On top of a library robot's tower, two half shells end in an open, flared rim. A lid has to close it.

Datum: the tower's axis, heights from the floor.
- Rim: top edge at 1,452 mm, about 485 mm wide and 469 mm deep. Inside the flare, the tower is 436 × 420 mm with 120 mm corner radii and ends crowned to 520 mm radius. Its sides lean in by 1.2° from the middle towards the front and the back.
- Four threaded posts, M4, stand 110 mm to either side and 140 mm before and behind the axis. Their tops are at 1,483 mm.
- Two Wi-Fi aerials lie inside, 140 mm to either side, up to 1,447 mm. Their signal must pass.
- The rim's edge must not show, and the lid must not rest on it.
- People will put a hand on it. No sharp edges.
- Indoor use, gloss white, 50 a year. It comes off for service.

The aerials rule out metal, so the lid is thermoformed from 3 mm ABS and painted to match the tower. At fifty a year a one-sided forming tool is enough.

It rests on the four posts, not on the shells, so their tolerances do not tilt it. With the posts at 1,483 mm, its top lies at 1,486 mm. The skirt drops to 1,450 mm, 2 mm below the rim, which hides the edge.

Its outline is the tower's own with the sides made parallel, grown by 30 mm all round to 496 × 480 mm. After the wall, that leaves about 2.4 mm to the flared rim, and up to 4 mm where the rim's leaning sides meet the corners.

The sides lean by 4° to release from the tool. The top edge has a 14 mm radius, which is kind to a hand and lessens the sheet's thinning at the corner. Four 4.5 mm holes are drilled in a jig, each in a 9.5 mm spot-face 0.6 mm deep that seats the screw head.

Trimming leaves the skirt's lower edge square, and fingers reach it from below, where the brief allows no sharp edge. So it is rounded to 1 mm, inside and out, after trimming and before the lid is painted.

The model, in build123d:

```python
"""Cap."""

import math
from functools import cache
from build123d import *

UP = (0, 0, 1)
RIGHT = (1, 0, 0)
BACK = (0, 1, 0)
BOTH = (-1, 1)
FROM_TOP = (Align.CENTER, Align.CENTER, Align.MAX)
PLATE = 4.76
DECK = 3.42
TRAY = 3.04
WALL = 3
CLEAR = {3: 3.4, 4: 4.5, 5: 5.5, 6: 6.6, 8: 9}
RIM_Z = 1452
TOWER_W = 436
TOWER_R = 120
TOWER_CROWN = 520
TOWER_D = 420
TOOL_RUN = 15
CAP_LIP, CAP_EDGE, CAP_DRAFT, CAP_STANDOFF, SPOT_FACE = 30, 14, 4, 60, (9.5, 0.6)
PAN_Z = 42
LOWER_POST = 180
UPPER_POST = 80
FRAME_H = 1105
CAP_SCREWS_AT = (110, 140)


def tan(degrees):
    return math.tan(math.radians(degrees))


def at(x, y, z, way=UP, across=None):
    """A place whose own z points along way."""
    return Location(Plane((x, y, z), across or (RIGHT if abs(way[0]) < 0.9 else BACK), way))


def grid(dx, dy, z=0, way=UP):
    """Two or four places about the origin."""
    return [at(x, y, z, way) for x in sorted({-dx / 2, dx / 2}) for y in sorted({-dy / 2, dy / 2})]


def sunk(places, depth):
    return [place * Pos(0, 0, -depth) for place in places]


PAN_TOP = PAN_Z + PLATE
LASER_DECK_Z = PAN_TOP + LOWER_POST
UPPER_DECK_Z = LASER_DECK_Z + DECK + UPPER_POST
FRAME_Z = UPPER_DECK_Z + PLATE
TOP_PLATE_Z = FRAME_Z + FRAME_H
TOP_Z = TOP_PLATE_Z + TRAY + CAP_STANDOFF + WALL
TOP_SCREWS = grid(2 * CAP_SCREWS_AT[0], 2 * CAP_SCREWS_AT[1], TOP_Z - SPOT_FACE[1])


def drill(places, d, depth, above=0):
    with Locations(*sunk(places, -above)):
        Cylinder(d / 2, depth + above, align=FROM_TOP, mode=Mode.SUBTRACT)


def crowned(z, width, front, corner, crown, inset=0, draft=0):
    """A plan with crowned ends and round corners. With draft: only the front half, its sides leaning in."""
    side, front, crown = width / 2 - inset, front - inset, crown - inset
    with BuildSketch(Plane.XY.offset(z)) as plan:
        back = TOOL_RUN if draft else front
        Polygon(*((way * (side + y * tan(draft)), y) for way, y in ((-1, -front - 1), (1, -front - 1), (1, back + 1), (-1, back + 1))), align=None)
        for way in (1,) if draft else BOTH:
            with Locations((0, way * (crown - front))):
                Circle(crown, mode=Mode.INTERSECT)
        fillet([v for v in plan.vertices() if abs(v.Y) > 2 * TOOL_RUN], corner - inset)
    return plan.sketch


@cache
def cap_body(inset):
    foot = RIM_Z - 2 - TOOL_RUN
    with BuildPart() as body:
        extrude(crowned(foot, TOWER_W, TOWER_D / 2, TOWER_R, TOWER_CROWN, inset - CAP_LIP - TOOL_RUN * tan(CAP_DRAFT)), TOP_Z - inset - foot, taper=CAP_DRAFT)
        fillet(body.faces().sort_by(Axis.Z)[-1].edges(), CAP_EDGE - inset)
    return body.part


with BuildPart() as part:
    add(cap_body(0))
    add(cap_body(WALL), mode=Mode.SUBTRACT)
    split(bisect_by=Plane.XY.offset(RIM_Z - 2))
    fillet(part.faces().sort_by(Axis.Z)[0].edges(), 1)  # fingers reach the trimmed edge
    drill(TOP_SCREWS, CLEAR[4], WALL)
    drill(TOP_SCREWS, SPOT_FACE[0], 0, WALL)

result = part.part
```
